- Job: house a toothed belt above the elbow of a robot, and close the grease-filled gear case in front of it.
- Datum: the forearm's roll axis; x rearward from the gear case's face; y across, z up.
- Gear case at x = 0: seven M6 threads on Ø227. Seven M8 bolts and two Ø8 dowels pass right through to it from a motor plate at x = 59.
- A drive tube on the axis runs in a 68 × 15 bearing at x 12 to 27. The bearing must be free to slide, as the forearm grows with heat. A 60 × 7 seal sits in front of it.
- A greased pinion, Ø72.5, is pushed through from the rear at y 133, z −25.
- Belt, 20 wide, at x 31 to 51: pulleys at x 29 to 53, on the axis and at y 137, z 111. An idler is clamped by an M8 screw at y 52, z 90. The pull is 840 N.
- The belt must stay dry, and be reachable without taking the motors off.
- Spray outside; 300 a year.

One piece has to be both a lid and a belt room. I cast it in sand from aluminium A356, with 1.2° of draft and no core, since the room is open to the rear.

Its floor is the lid of the grease room, only 6 mm thick under the M6 heads. Seven screws all round hold it down, because the M8 bolts lie mostly to one side.

The pinion passes through a closed tunnel, cast about Ø78 at the rear and a little over Ø75 in front, which clears its teeth. A 2.4 mm deep recess round the tunnel's rear mouth takes an O-ring against the motor plate, so grease can't reach the belt there.

A boss on the axis has the bearing's bore, 17 mm deep for a 15 mm bearing so that it can slide, and the seal's seat in front of it. The idler stands on a boss of its own.

A slot of 100 × 32 mm in the top wall gives access to the belt, with two M5 threads for a cover.

The part in build123d (millimetres):

```python
"""Belt case. The origin is on the roll axis, 212 behind the gear case's face: x = 0 in the brief is x = -212 here."""

import math
from collections import namedtuple
from functools import cache
from build123d import *

UP = (0, 0, 1)
FAR = (0, 1, 0)
FRONT = (-1, 0, 0)
REAR = (1, 0, 0)
STOCK = 3  # left on castings where they are machined
LEAD_IN = 0.5
DRAFT = math.tan(math.radians(1.2))  # of castings from a plain pattern
EDGE_BREAK = 0.3
PITCH = {3: 0.5, 5: 0.8, 6: 1, 8: 1.25, 10: 1.5, 12: 1.75, 16: 2}
TAP_DRILL = {3: 2.5, 5: 4.2, 6: 5, 8: 6.8, 10: 8.5, 12: 10.2, 16: 14}
CLEAR = {3: 3.4, 5: 5.5, 6: 6.6, 8: 9, 10: 11, 12: 13.5, 16: 17.5}
SINK = {6: 11, 8: 15, 10: 18, 12: 20, 16: 26}  # counterbores
Holes = namedtuple("Holes", "spots way d depth tap pitch ream", defaults=[0, None, False])  # drilled against way; tap: the thread's depth; pitch, if it is fine
Seat = namedtuple("Seat", "spots way d depth cored fit lead", defaults=[None, False, LEAD_IN])  # a round recess; cored: the hole in its floor, None if cut from solid
Facing = namedtuple("Facing", "spot way long wide")  # a flat that is milled


def facing(spot, way):
    """The plane at spot that looks along way."""
    way = Vector(way).normalized()
    first = Vector(FAR) if abs(way.X) > 0.5 else Vector(REAR)
    return Plane(Vector(spot), x_dir=first - way * first.dot(way), z_dir=way)


def tapped(spots, way, size, thread):
    return Holes(spots, way, size, thread + 3 * PITCH[size], thread)


def cleared(spots, way, size, depth):
    return Holes(spots, way, CLEAR[size], depth)


Gear = namedtuple("Gear", "module teeth")
ROLL_WHEEL, ROLL_PINION = Gear(2.5, 81), Gear(2.5, 27)
TENSIONER_THROW = 5
TENSIONER_FOOT = 5


def centres(a, b):
    return a.module * (a.teeth + b.teeth) / 2


def toward(distance, degrees):
    return distance * math.cos(math.radians(degrees)), distance * math.sin(math.radians(degrees))


BELT_CASE_X = -212
MOTOR_PLATE_X = -153
MOTOR_FACE_X = -138
TUBE_BEARING_X = -200
TUBE_SEAL = (44, 60, 7)  # shaft, seat, width; it keeps the grease in the gear case
TUNNEL, TUNNEL_BOSS, TUNNEL_RING, TUNNEL_SQUEEZE = 76, 104, 82, 2.4  # the roll pinion's way through the belt case, and its O-ring
ROLL_MOTOR_ANGLE, BEND_MOTOR_ANGLE = -10.5, 39
ELBOW_IDLER = (92, 37.3)
ELBOW_BELT_X = TUBE_BEARING_X + 17
IDLER_SCREW = (ELBOW_BELT_X - TENSIONER_FOOT, *list(Vector(ELBOW_IDLER[0] + TENSIONER_THROW, ELBOW_IDLER[1]).rotate(Axis.Z, BEND_MOTOR_ANGLE))[:2])
ROLL_MOTOR = (MOTOR_FACE_X, *toward(centres(ROLL_WHEEL, ROLL_PINION), ROLL_MOTOR_ANGLE))
CASE_RADIUS = 121
CASE_OUTLINE = [(-CASE_RADIUS, -CASE_RADIUS, 120), (45, -CASE_RADIUS, 20), (70, -101, 20), (304, -101, 4), (304, 92, 4), (215, 190, 4), (55, 190, 4), (-40, 115, 10), (-CASE_RADIUS, 83, 119)]  # y, z
WRIST_HOOD = [(-72, -101), (-72, 66), (55, 190), (215, 190), (304, 92), (304, -101)]  # y, z outside
CASE_BOLTS = [(10, 126), (58, 166), (224, 148), (284, 70), (284, -84), (218, -84), (222, 22)]  # y, z
CASE_DOWELS = [(34, 146), (252, -84)]
LID_SCREWS, LID_FLOOR = [toward(113.5, a) for a in (35, 125, 165, 208, 238, 283, 318)], 6  # they hold the belt case's floor down all round the grease room
BELT_WALLS = [(-30, -101), (-72, -70), *WRIST_HOOD[1:]]
CASE_LANDS = [(198, -68, 8), (294, -68, 8), (294, 54, 8), (268, 54, 10), (268, 112, 8), (248, 134, 8), (206, 134, 10), (206, 180, 8), (88, 180, 8)]  # the rooms' far side, round the bolts
FIXTURE_BOLTS = [CASE_BOLTS[k] for k in (0, 2, 4, 6)]  # the belt case is sunk round these for the heads of the fixture's screws
BELT_ROOM = [*CASE_LANDS, (77, 165, 12), (8, 107, 12), (-16, 107, 8), (-62, 62, 8), (-62, -65, 8), (-27, -91, 8), (96, -91, 8), (96, -40, 4), (170, -40, 4), (170, -91, 8), (198, -91, 8)]
BELT_WINDOW, BELT_WINDOW_SIZE = facing((BELT_CASE_X + 33, 135, 190 - (33 + STOCK) * DRAFT), (DRAFT, 0, 1)), (32, 100, 12)  # the belt is hooked on and its tension measured through it
BELT_COVER_SCREWS = [(0, side * 61, 0) for side in (-1, 1)]


def across(x, spots):
    return [(x, y, z) for y, z in spots]


BELT_CASE_FACES = [Facing((BELT_CASE_X, 91, 34), FRONT, 430, 316), Facing((MOTOR_PLATE_X, 93, 36), REAR, 426, 312)]
BELT_CASE_SEATS = [
    Seat([(TUBE_BEARING_X + 15, 0, 0)], REAR, 68, 17, 50, True),  # the bearing floats: the forearm grows more than the drive tube
    Seat([(TUBE_BEARING_X - 2, 0, 0)], REAR, TUBE_SEAL[1], TUBE_SEAL[2], 48, True),
    Seat([(MOTOR_PLATE_X, *ROLL_MOTOR[1:])], REAR, TUNNEL_RING + 6, TUNNEL_SQUEEZE, TUNNEL - 4),
    Seat([IDLER_SCREW], REAR, 48, 0, 0),
    Seat(across(BELT_CASE_X + LID_FLOOR, LID_SCREWS), REAR, SINK[6], 0),
]
BELT_CASE_HOLES = [
    cleared(across(MOTOR_PLATE_X, CASE_BOLTS), REAR, 8, 60),
    *[Holes(across(x, FIXTURE_BOLTS), out, SINK[8], 6) for x, out in ((BELT_CASE_X, FRONT), (MOTOR_PLATE_X, REAR))],
    Holes(across(MOTOR_PLATE_X, CASE_DOWELS), REAR, 8, 60, ream=True),
    tapped([IDLER_SCREW], REAR, 8, 16),
    cleared(across(BELT_CASE_X, LID_SCREWS), FRONT, 6, LID_FLOOR + 2),
    tapped([BELT_WINDOW.from_local_coords(spot) for spot in BELT_COVER_SCREWS], BELT_WINDOW.z_dir, 5, 13),
]


def rounded_path(corners, closed=True):
    """Edges along corners (u, v) or (u, v, radius)."""
    points, edges, stops = [Vector(c[0], c[1]) for c in corners], [], []
    for k, (corner, p) in enumerate(zip(corners, points)):
        if len(corner) < 3:
            stops.append((p, None, p))
            continue
        a, b = (points[k - 1] - p).normalized(), (points[(k + 1) % len(points)] - p).normalized()
        half = math.radians(a.get_angle(b)) / 2
        run = corner[2] / math.tan(half)
        stops.append((p + a * run, p + (a + b).normalized() * corner[2] * (1 / math.sin(half) - 1), p + b * run))
    for k, (start, middle, end) in enumerate(stops):
        if middle:
            edges.append(Edge.make_three_point_arc(start, middle, end))
        if (closed or k + 1 < len(stops)) and (stops[(k + 1) % len(stops)][0] - end).length > 1e-6:
            edges.append(Edge.make_line(end, stops[(k + 1) % len(stops)][0]))
    return edges


def outline(corners):
    return Face(Wire(rounded_path(corners)))


def rectangle(u0, u1, v0, v1, *radius):
    return [(u0, v0, *radius), (u1, v0, *radius), (u1, v1, *radius), (u0, v1, *radius)]


def disc(radius, u=0, v=0):
    return Face(Wire.make_circle(radius, Plane((u, v, 0))))


def prism(sketch, axis, start, end, edge=0):
    """A sketch drawn along an axis, with its rims rounded by edge. Across x it is in (y, z), across y in (x, z), across z in (x, y)."""
    sketch = outline(sketch) if isinstance(sketch, list) else sketch
    plane = {"x": Plane.YZ.offset(start), "y": Plane.XZ.offset(-start), "z": Plane.XY.offset(start)}[axis]
    along = Vector({"x": REAR, "y": FAR, "z": UP}[axis])
    solid = Solid.extrude((plane * sketch).face(), along * (end - start))
    return solid.fillet(edge, [e for e in solid.edges() if abs(e.tangent_at(0.5).dot(along)) < 0.01]) if edge else solid


def drafted(sketch, start, end, axis="x"):
    """A prism that narrows by the draft from start to end."""
    face = prism(sketch, axis, start, end).faces().sort_by(Axis((0, 0, 0), along := Vector({"x": REAR, "z": UP}[axis]) * (end - start)))[0]
    return Solid.extrude_taper(-face, along, math.degrees(math.atan(DRAFT)))


def spun(corners, spot=(0, 0, 0), way=UP):
    """An outline in (radius, height), turned about the line through spot."""
    return facing(spot, way) * Solid.revolve(Plane.XZ * outline(corners), 360, Axis.Z)


def drilled(table):
    """What the drills and taps of a table take away. Threads are plain, at the major diameter."""
    tools = []
    for row in table:
        r = (row.d - row.pitch if row.pitch else TAP_DRILL[row.d] if row.tap else row.d) / 2
        mouth = [(row.d / 2, STOCK), (row.d / 2, -row.tap), (r, -row.tap)] if row.tap else [(r, STOCK)]
        shape = [(0, STOCK), *mouth, (r, -row.depth), (0, -row.depth - r * math.tan(math.radians(31)))]
        tools += [spun(shape, spot, row.way) for spot in row.spots]
    return tools


def mill_away(seats=(), faces=(), above=STOCK + 0.5):
    """The cuts of a casting's machining, one list of solids after the other."""
    for flat in faces:
        yield [facing(flat.spot, flat.way) * prism(rectangle(-flat.long / 2, flat.long / 2, -flat.wide / 2, flat.wide / 2), "z", 0, above)]
    for seat in seats:
        r = seat.d / 2
        mouth = [(r + seat.lead, above), (r + seat.lead, 0), (r, -seat.lead)] if seat.fit else [(r, above)]
        yield [spun([(0, above), *mouth, (r, -seat.depth), (0, -seat.depth)], spot, seat.way) for spot in seat.spots]


def machined(casting, seats=(), holes=(), faces=(), above=STOCK + 0.5):
    with BuildPart() as piece:
        add(casting)
        for cut in mill_away(seats, faces, above):
            add(cut, mode=Mode.SUBTRACT)
        for row in holes:
            add(drilled([row]), mode=Mode.SUBTRACT)
    return piece.part


@cache
def belt_case_casting():
    front, floor, rear = BELT_CASE_X - STOCK, BELT_CASE_X + 7, MOTOR_PLATE_X + STOCK
    with BuildPart() as case:
        add(drafted(CASE_OUTLINE, front, floor))
        add(drafted([(y, z, 4) for y, z in BELT_WALLS], front, rear))
        add(drafted(BELT_ROOM, rear, floor), mode=Mode.SUBTRACT)
        add([drafted(disc(13, *CASE_BOLTS[-1]), floor, rear), drafted(disc(TUNNEL_BOSS / 2, *ROLL_MOTOR[1:]), floor, rear)])
        add(drafted(disc(44), floor, TUBE_BEARING_X + 15))
        add(drafted(disc(20, *IDLER_SCREW[1:]), floor, IDLER_SCREW[0] + STOCK))
        add(drafted(disc(TUNNEL / 2 + 1, *ROLL_MOTOR[1:]), rear, front), mode=Mode.SUBTRACT)
        add(drafted(disc(26), rear, front), mode=Mode.SUBTRACT)
    return case.part


wide, long, deep = BELT_WINDOW_SIZE
with BuildPart() as case:
    add(machined(belt_case_casting(), BELT_CASE_SEATS, BELT_CASE_HOLES, BELT_CASE_FACES))
    chamfer(case.faces().sort_by(Axis.X)[0].outer_wire().edges(), EDGE_BREAK)
    with BuildSketch(Plane(BELT_WINDOW.origin)):
        SlotOverall(long, wide, 90)
    extrude(amount=deep, both=True, mode=Mode.SUBTRACT)

result = case.part
```
